In a robot palm, the line that swings the thumb must be led over two servos beside the index finger. Datum: a screw point on the outer face of the post between them; u to the fingertips, v out of the palm, w outward.

- The post's face is w = 0, with a 2 mm screw along w at the origin. A second screw, along v, passes the servo tabs at u = 0, w = -4.5; the tabs' top is v = 10.9.
- Discs of 20 mm turn about v at u = 7 and u = -21, both at w = -4.5. The front one fills v = 16.1 to 20.5, the rear one v = 17.3 to 21.7. The rear one's screw head reaches v = 23.3.
- The line (0.5 mm, 24 N) comes in a 2 mm tube, outward and 19° rearward. At u = -21.4, v = 26.8, w = 0 it turns up to the thumb by 95° to 145°.
- The tube's end pushes with the line's full pull.
- An elastic cord (6 N) is tied at u = -0.5, v = -4, w = 6.

20 a year.

A 24 N line that turns by 145° loads its corner with 2 x 24 x sin 72.5° = 46 N, and would saw into plastic. It runs over a 2 mm steel pin instead, bonded between the cheeks of a fork that are 3.2 mm apart.

The load sits about 27 mm above the foot, so one screw would let the piece tip. An ear under the servo tabs' own screw gives a second hold at right angles to the first. From the foot an upright plate, 3.85 mm thick, rises past the discs, and a strut runs rearward from it to the fork. The 4.5 mm thick head passes 0.4 mm above the rear disc's screw.

The tube ends in a 2.2 mm socket. Only the line goes on, through a 1 mm hole in a 1.6 mm floor, which takes the tube's push. The elastic has its own eye near the foot.

Resin printing suits a shape with bores in four directions, and the pin's hole is reamed.

The part in FreeCAD (millimetres):

```python
"""Thumb hanger, as it lies in the hand: x to the fingertips, y to the little finger, z out of the palm, from the near wrist axis.

The brief's datum is hanger_foot(), at (91.9, -35.8, -5); its own x, y and z are u, v and w.
"""

import math

import FreeCAD as App
import Part
from FreeCAD import Vector

PRESS = 0.03  # play of the reamed pin hole
PLAY = 0.15  # gap between the upright plate and the post's face
PIN_D = 2
PIN_HOLE = PIN_D + PRESS  # the pins are bonded, for a press fit would crack the resin
M2_CLEAR = 2.4
M2_WELL = 4.6
TAB_HOLE = 2.1
NARROW_WELL = 4.2
TENDON_D = 0.5
TUBE_HOLE = 2.2
TENDON_HOLE = 1
ELASTIC_HOLE = 2
SEAT_WALL = 1.6  # the floor on which a tube's end bears with its tendon's whole pull
SERVO_HALF = 4.5
TAB = 1.2
TAB_HOLES = (-7, 21)
SERVO_PITCH = TAB_HOLES[1] - TAB_HOLES[0]
HORN_D = 20
SPOOL_FOOT = 7.6
FINGERS = {
    "index": dict(knuckle=(139, -28.5), fan=-1, shaft=(-40, -3.6), points=1),
}
PALM_TAB_Z = 3.5
HANGER_FOOT, HANGER_EAR, HANGER_SCREW_Z, HANGER_EYE = 3, 1.6, -5, (-0.5, -4, 6)
HANGER_HEAD_Z, HANGER_STRUT_Z = (18.7, 23.2), 17.3
HANGER_PIN, HANGER_TURN, HANGER_FORK = (70.5, -35.5, 21.8), -110, (1.6, 4, 2.3)  # the yaw tendon's pin; heading of its tube; faces and radius of the cheeks
HANGER_TUBE = (-5, -(PIN_D + TENDON_D) / 2)  # x and z of that tube's end, from the pin


def both(half):
    return (-half, half)


def place(x, y, z=0, turn=0):
    """A place at a point, turned about z."""
    return App.Placement(Vector(x, y, z), App.Rotation(Vector(0, 0, 1), turn))


def placed(at, *shapes):
    return [shape.transformed(at.toMatrix()) for shape in shapes]


def block(x, y, z):
    return Part.makeBox(x[1] - x[0], y[1] - y[0], z[1] - z[0], Vector(x[0], y[0], z[0]))


def rod(start, end, d):
    run = Vector(end) - Vector(start)
    return Part.makeCylinder(d / 2, run.Length, Vector(start), run)


def upright(x, y, z, d):
    return rod((x, y, z[0]), (x, y, z[1]), d)


def across(x, y, z, d):
    return rod((x, y[0], z), (x, y[1], z), d)


def outline(points):
    """A polygon of (u, v) or (u, v, corner radius)."""
    corners = [Vector(p[0], p[1], 0) for p in points]
    edges, ends = [], []
    for i, corner in enumerate(corners):
        if len(points[i]) == 2:
            ends.append((corner, corner))
            continue
        radius = points[i][2]
        back = (corners[i - 1] - corner).normalize()
        on = (corners[(i + 1) % len(corners)] - corner).normalize()
        half = back.getAngle(on) / 2
        reach = radius / math.tan(half)
        middle = corner + (back + on).normalize() * (radius / math.sin(half) - radius)
        start, end = corner + back * reach, corner + on * reach
        edges.append(Part.Arc(start, middle, end).toShape())
        ends.append((start, end))
    for i in range(len(ends)):
        edges.append(Part.LineSegment(ends[i - 1][1], ends[i][0]).toShape())
    return Part.Face(Part.Wire(Part.sortEdges(edges)[0]))


def plan(points, z):
    """Extrudes an (x, y) outline between two heights."""
    return outline(points).translated(Vector(0, 0, z[0])).extrude(Vector(0, 0, z[1] - z[0]))


def tube_seat(point, way, depth, beyond=SEAT_WALL + 1):
    """A socket that opens along way. The tube ends on its floor at point, and only the tendon goes on."""
    point, way = Vector(point), Vector(way).normalize()
    return [rod(point, point + way * depth, TUBE_HOLE), rod(point, point - way * beyond, TENDON_HOLE)]


def section_frame(finger):
    return place(*FINGERS[finger]["knuckle"], turn=FINGERS[finger]["fan"])


def palm_servos(finger):
    """Front and rear servo; the rear one's tab lies on the front one's."""
    (x, y), turn = FINGERS[finger]["shaft"], 90 - 90 * FINGERS[finger]["points"]
    return [section_frame(finger) * place(x - k * SERVO_PITCH, y, PALM_TAB_Z + k * TAB, turn) for k in (0, 1)]


def tab_screws(finger):
    """x of each screw through the tabs, the height of its post, and the tabs under its head."""
    x, way = FINGERS[finger]["shaft"][0], FINGERS[finger]["points"]
    front = x + max(way * h for h in TAB_HOLES)
    return [(front, PALM_TAB_Z, 1), (front - SERVO_PITCH, PALM_TAB_Z, 2), (front - 2 * SERVO_PITCH, PALM_TAB_Z + TAB, 1)]


def hanger_foot():
    """The hanger's screw, on the outer face of the post between the index servos."""
    point = Vector(tab_screws("index")[1][0], FINGERS["index"]["shaft"][1] - SERVO_HALF, HANGER_SCREW_Z)
    return section_frame("index") * App.Placement(point, App.Rotation(Vector(1, 0, 0), 90))


HANGER_GUIDE = place(*HANGER_PIN, turn=HANGER_TURN)  # x runs along the tube, y along the pin


def make_thumb_hanger():
    """Reaches over the index servos with the tube of the thumb's yaw tendon, which turns up round a steel pin, and holds its elastic."""
    foot, tabs, (gap, cheek, radius), (low, top) = hanger_foot(), PALM_TAB_Z + 2 * TAB - HANGER_SCREW_Z, HANGER_FORK, HANGER_HEAD_Z
    roof, strut = top - HANGER_SCREW_Z, HANGER_STRUT_Z - HANGER_SCREW_Z
    x, y, z = HANGER_EYE
    solids = placed(
        foot,
        plan([(-3.5, -5.7, 1), (2.3, -5.7, 1), (1, roof), (-19, roof), (-19, strut), (-9.5, strut, 1.5), (-9.5, 13, 8)], (PLAY, HANGER_FOOT + 1)),
        block(both(2.2), both(2.8), (0, HANGER_FOOT)),
        block(both(2.2), (tabs, tabs + HANGER_EAR), (-SERVO_HALF - 2.5, 1)),
        block((x - 2.3, x + 2.3), (y - 1.5, y + 1.5), (HANGER_FOOT, z + 2.3)),
    )
    solids.append(plan([(72.5, -24, 2), (80, -23, 3), (86, -23.5, 5), (90.5, -29, 5), (92.6, -38), (73, -38), (68.8, -31.5, 1)], HANGER_HEAD_Z))
    solids += placed(
        HANGER_GUIDE,
        block((HANGER_TUBE[0] - 1, 0), both(cheek), (low - HANGER_PIN[2], top - HANGER_PIN[2])),
        across(0, both(cheek), 0, 2 * radius),
    )
    cuts = placed(
        HANGER_GUIDE,
        block((HANGER_TUBE[0] + SEAT_WALL, 9), both(gap), both(9)),
        across(0, both(cheek), 0, PIN_HOLE),
    )
    cuts += placed(
        foot,
        across(x, (y - 1.5, y + 1.5), z, ELASTIC_HOLE),
        across(0, (tabs, tabs + HANGER_EAR), -SERVO_HALF, TAB_HOLE),
        across(0, (tabs + HANGER_EAR, 30), -SERVO_HALF, NARROW_WELL),
        upright(0, 0, (0, HANGER_FOOT), M2_CLEAR),
        upright(0, 0, (HANGER_FOOT, 9), M2_WELL),
    )
    cuts += placed(palm_servos("index")[0], upright(0, 0, (SPOOL_FOOT - 1, 30), HORN_D + 1))
    cuts += placed(HANGER_GUIDE, *tube_seat((HANGER_TUBE[0], 0, HANGER_TUBE[1]), (-1, 0, 0), 12))

    part = solids[0].multiFuse(solids[1:]).removeSplitter()
    for tool in cuts:
        part = part.cut(tool)
    return part.removeSplitter()


result = make_thumb_hanger()
Part.show(result)
```
